This piece carries water along the last stretch of a panel-washing robot's arm, from the hose to the spray nozzle. Distances run along it from the arm's tool face. A plastic bracket holds it 75 mm beside the tool's axis, in a 12.2 mm bore from 14 mm behind the face to 26 mm ahead, part of which is a slit collar.

The nozzle has a G1/8 thread, 7 mm long, and should sit 250 to 280 mm ahead. The hose's elbow has an M12 × 1 internal thread, 12 mm deep, and turns the hose aside 11 mm behind that thread. The wrist bends about an axis 159 mm behind the face, and the hose should move as little as possible with it. It carries 1.1 l/min at no more than 1.2 bar, and the jet's recoil is 0.25 N. The arm lifts only 1 kg in all. Ten a year will do.

Bracket and elbow both ask for 12 mm outside, so I start from 12 × 8 mm tube in 6061-T6. It weighs about 67 g of the arm's 1 kg, and the water moves at only 0.36 m/s in the 8 mm bore, so hardly any pressure is lost.

The tube runs from 132 mm behind the tool face to 264 mm ahead. At the rear, the elbow puts the hose within about 16 mm of the wrist's axis, measured along the lance. The hose's end then swings on a radius of some 77 mm; joined level with the tool face, it would swing on 176 mm.

The tip is drilled 8.8 mm and tapped G1/8, 9 mm deep for the 7 mm stud. About 1.1 mm of wall remains there, enough for 1.2 bar. The rear has 14 mm of M12 × 1. The outside is otherwise plain, so the collar can grip it anywhere. It is painted against the weather.

The model, in build123d:

```python
"""Lance. M12 x 1 at the rear and G1/8 in the tip, made tight with thread sealant."""

from build123d import *

LEAD = 0.4  # lead-in chamfer
LANCE_D = 12
LANCE_BORE = 8
LANCE_BACK = 132
LANCE_FRONT = 264
G18 = 9.73
G18_DRILL = 8.8
NOZZLE_THREAD = (9, 12)


def half_section(*corners):
    """Half of a turned piece in the XZ plane, from corners (diameter, z), or (diameter, z, chamfer)."""
    spots, points = [Vector(c[0] / 2, 0, c[1]) for c in corners], []
    for k, (corner, spot) in enumerate(zip(corners, spots)):
        if len(corner) > 2:
            points += [spot + (other - spot).normalized() * corner[2] for other in (spots[k - 1], spots[(k + 1) % len(spots)])]
        else:
            points.append(spot)
    return Face(Wire.make_polygon(points))


deep, drilled = (LANCE_FRONT - z for z in NOZZLE_THREAD)
with BuildPart() as lance:
    revolve(half_section((LANCE_BORE, -LANCE_BACK), (LANCE_D, -LANCE_BACK, 0.7), (LANCE_D, LANCE_FRONT, LEAD), (G18, LANCE_FRONT), (G18, deep), (G18_DRILL, deep), (G18_DRILL, drilled),
                         (LANCE_BORE, drilled - 0.15)), Axis.Z)

result = lance.part
```
